- On the low-voltage side of a 630 kVA transformer, this beam and an opposite one squeeze the upper yoke and hold the coils down.
- Datum: x from the middle limb, y outward from the yoke's pressboard liner, z up from the plate on the coils.
- Yoke: z = 0 to 196, ends at x = ±478. Two M16 bolts draw the beams together at z = 98. They must pass beyond the yoke's ends, at x = ±515.
- M16 tie rods rise at x = ±550, y = 32, into hanger feet that stand on the beam at z = 160. Each rod carries a quarter of 1.15 t: 2.8 kN.
- At x = -380, 0 and 380 both tails of a coil rise through the beam's space. Together they fill 50 mm along x and y = 13 to 33. They carry 909 A in opposite directions.
- Tank wall at y = 140. Hot mineral oil.
- Yearly need: 120.

This is a beam that also has to let six live copper tails through. A 160 x 60 x 6 mm channel, 1150 mm long, puts its web against the liner, one flange on the coil plate and the other under the hanger feet. S235 channel only needs sawing, drilling and cutting out.

Each coil gets one window, 70 x 32 mm, through both flanges. It leaves 10 mm at the ends of the pair of tails and 6 mm along their faces. Both tails share it because their currents cancel. A hole for each would put a ring of steel round 909 A, and that ring would heat. Outside the window 21 mm of flange remain, and the web stays whole.

The 17.5 mm bolt holes lie beyond the yoke. Beams and bolts therefore close round all three limbs together, whose fluxes add up to nothing, and never round one alone. Holes of the same size in both flanges pass the tie rods.

CAD program (CadQuery, mm):

```python
"""Lead clamp. The upper clamp on the low-voltage side: both tails of a winding rise through one window."""

import cadquery as cq

CLEARANCE = {6: 6.6, 8: 9, 10: 11, 12: 13.5, 16: 17.5}  # screw holes, ISO 273 medium
PACKETS = [(196, 75), (166, 128), (126, 168), (76, 196)]  # strip width and stack, in a circle of 210
LIMB_PITCH = 380
LIMBS = (-LIMB_PITCH, 0, LIMB_PITCH)
YOKE_OFF = PACKETS[0][0] / 2
CLAMP_L, CLAMP_H, CLAMP_FLANGE, CLAMP_T, CLAMP_BOLT_X = 1150, 160, 60, 6, 515  # the bolts pass beyond the yokes' ends, so that no steel closes round a limb
LINER_T = 2
CLAMP_Y = PACKETS[-1][1] / 2 + LINER_T
TIE_ROD_X = 550
TIE_ROD_Y = 132
TAIL_YS = (-116, -130)
TAIL_WINDOW, TAIL_WINDOW_R, TAIL_WINDOW_Y = (70, 32), 7, sum(TAIL_YS) / 2


def channel(height, flange, t):
    """A rolled channel, its back on u = 0."""
    return [(0, 0), (flange, 0), (flange, t), (t, t), (t, height - t), (flange, height - t), (flange, height), (0, height)]


def make_core_clamp():
    """z is 0 on the flange that bears on the coils."""
    bolt_holes = (
        cq.Workplane("XZ")
        .pushPoints([(s * CLAMP_BOLT_X, YOKE_OFF) for s in (-1, 1)])
        .circle(CLEARANCE[16] / 2)
        .extrude(CLAMP_FLANGE, both=True)
    )
    tie_rod_holes = (
        cq.Workplane("XY")
        .pushPoints([(s * TIE_ROD_X, TIE_ROD_Y - CLAMP_Y) for s in (-1, 1)])
        .circle(CLEARANCE[16] / 2)
        .extrude(CLAMP_H)
    )
    return (
        cq.Workplane("YZ")
        .polyline(channel(CLAMP_H, CLAMP_FLANGE, CLAMP_T))
        .close()
        .extrude(CLAMP_L / 2, both=True)
        .cut(bolt_holes)
        .cut(tie_rod_holes)
    )


clamp = make_core_clamp()
tail_windows = (
    cq.Workplane("XY")
    .pushPoints([(x, -TAIL_WINDOW_Y - CLAMP_Y) for x in LIMBS])
    .rect(*TAIL_WINDOW)
    .extrude(CLAMP_H)
    .edges("|Z")
    .fillet(TAIL_WINDOW_R)
)

result = clamp.cut(tail_windows)
```
